In our micro servo one gear has to turn around a fixed tower. The tower is 4 mm across and ends at z 2.35, with a 0.1 mm shim on top. A hardened 1 mm pin rises from it to a ceiling at z 7.45. Heights count from the lower limit of this gear.

A 15-tooth pinion drives it: module 0.15, shifted +0.7, 4.8 mm away, z −0.15 to 1.15, reduction about 3.3:1. It drives a 38-tooth wheel, module 0.2, shifted −0.5, 7.76 mm across, also 4.8 mm away, z 5.25 to 7.25. Below that wheel, on the same axis, is a 3.84 mm pinion from z 1.3. Flanks are 22.5°.

Stall torque out is 0.11 N·m, friction included. It runs in grease, and we build 20,000 a year.

The input is low beside the tower and the output is above it, so the gear becomes a bell. A 49-tooth wheel, 1 mm wide, surrounds the tower. The bell's bore is 4.4 mm at the mouth, 0.2 mm clear all round; its draft leaves 0.16 mm at the tower's top. Its outside is 5.4 mm, which passes the neighbouring pinion with 0.18 mm left. An 0.8 mm web closes it and rests on the shim.

A 3 mm hub leads up to the 10-tooth pinion. It stops at z 4.9, because the driven wheel's rim reaches over it. The pinion takes 0.11 / 0.001 = 110 N at stall and has 0.35 mm of steel over its 1.015 mm bore.

Metal injection moulding in 16MnCr5 makes the hollow and both sets of teeth in one piece, with 1° draft on bell and hub. The bore is sized before case-hardening, and the gear keeps 0.05 mm of float under the ceiling.

The model, in CadQuery:

```python
"""Second gear. Its lower limit is at z = 0; the heights named Z_ count from the underside of the case, 17.85 below that."""

import math
import cadquery as cq

Z_CEILING = 25.3
Z_RIM = 20.2
Z_DECK = 16.9
MESHES = ((0.15, 9, 49), (0.15, 15, 49), (0.2, 10, 38), (0.3, 10, 34))
RETURN_MESH = 1  # the one that leads back to the motor's end
PRESSURE_ANGLE, SHIFTS = 22.5, (0.45, 0.7, 0.5, 0.5)  # each pinion is shifted out, and its wheel in
ADDENDUM, PINION_DEDENDUM, WHEEL_DEDENDUM = 0.9, 1.2, 1.1  # in modules; the pinions' roots are deeper, to clear the wheels' broad tips
PINION_RISE, WHEEL_RISE = 0.25, 0.55  # in modules; the round root rises so far up the flanks
BACKLASH = 0.02  # in each mesh
WHEEL_FACES = (0.6, 1, 2, 3.4)
END_PIN_D = 1
PIN_PLAY = 0.015  # in the gears; each hardened lot is gauged, and gets its pins from the needle rollers' 0.002 grades
LOWER_BUSH_PROUD = 0.2
SHIM_T, END_FLOAT, WHEEL_GAP = 0.1, 0.05, 0.15  # each shaft's float is set by choosing its shim, 0.05 to 0.2 thick
Z_GEAR_1 = Z_DECK + LOWER_BUSH_PROUD
Z_GEAR_2 = Z_GEAR_1 + WHEEL_FACES[0] + WHEEL_GAP
GEAR_2_L = Z_CEILING - END_FLOAT - Z_GEAR_2
BELL_BORE, BELL_D, BELL_WEB, BELL_DEPTH = 4.4, 5.4, 0.8, Z_RIM + SHIM_T - Z_GEAR_2  # the second gear is a bell over the tower
GEAR_2_HUB_D, PINION_2_FACE, BORE_CHAMFER, DRAFT = 3, 2.5, 0.1, 1
TINY = 1e-6


def level(z):
    return cq.Workplane("XY", origin=(0, 0, z))


def polar(radius, angle):
    return radius * math.cos(angle), radius * math.sin(angle)


def teeth_outline(z, module, teeth, shift, dedendum, rise, tooth_first):
    """Involute teeth with round roots; a tooth points to +x, or else a gap to -x."""
    angle = math.radians(PRESSURE_ANGLE)
    pitch_r = module * teeth / 2
    base_r, tip_r, root_r = pitch_r * math.cos(angle), pitch_r + module * (ADDENDUM + shift), pitch_r - module * (dedendum - shift)
    foot_r = max(base_r, root_r + module * rise)

    def half_tooth(r):
        roll = math.acos(min(1, base_r / r))
        return (math.pi / 2 + 2 * shift * math.tan(angle) - BACKLASH / 2 / module) / teeth + math.tan(angle) - angle - math.tan(roll) + roll

    flank = [(r, half_tooth(r)) for r in (foot_r + (tip_r - foot_r) * (k / 4) ** 2 for k in range(5))]
    outline = level(z)
    for k in range(teeth):
        middle = 2 * k * math.pi / teeth + (0 if tooth_first else math.pi + math.pi / teeth)
        rising = [polar(r, middle - a) for r, a in flank]
        falling = [polar(r, middle + a) for r, a in reversed(flank)]
        root, next_foot = polar(root_r, middle + math.pi / teeth), polar(foot_r, middle + 2 * math.pi / teeth - half_tooth(foot_r))
        outline = outline.spline(rising).lineTo(*falling[0]).spline(falling).threePointArc(root, next_foot)
    return outline.close()


def pinion_outline(mesh, z):
    return teeth_outline(z, MESHES[mesh][0], MESHES[mesh][1], SHIFTS[mesh], PINION_DEDENDUM, PINION_RISE, mesh != RETURN_MESH)


def wheel_outline(mesh, z):
    return teeth_outline(z, MESHES[mesh][0], MESHES[mesh][2], -SHIFTS[mesh], WHEEL_DEDENDUM, WHEEL_RISE, mesh == RETURN_MESH)


def raise_disc(d, z0, z1, taper=0):
    """A round boss or core from z0 to z1."""
    return level(z0).circle(d / 2).extrude(z1 - z0, taper=taper)


def cut_bore(gear, pin_d, length, z_mouth, stock):
    """The bore for a pin, with a lead-in where the pin enters; stock is left for sizing."""
    d = pin_d + PIN_PLAY - 2 * stock
    return (
        gear.cut(raise_disc(d, 0, length))
        .edges("%CIRCLE")
        .filter(lambda e: abs(e.Center().z - z_mouth) < TINY and abs(e.radius() - d / 2) < TINY)
        .chamfer(BORE_CHAMFER + stock)
    )


stock = 0.0

gear = (
    wheel_outline(1, 0).extrude(WHEEL_FACES[1])
    .union(raise_disc(BELL_D, WHEEL_FACES[1], BELL_DEPTH + BELL_WEB, taper=DRAFT))
    .union(raise_disc(GEAR_2_HUB_D, BELL_DEPTH + BELL_WEB, GEAR_2_L - PINION_2_FACE, taper=DRAFT))
    .union(pinion_outline(2, GEAR_2_L - PINION_2_FACE).extrude(PINION_2_FACE))
    .cut(raise_disc(BELL_BORE, 0, BELL_DEPTH, taper=DRAFT))
)

result = cut_bore(gear, END_PIN_D, GEAR_2_L, BELL_DEPTH, stock)
```
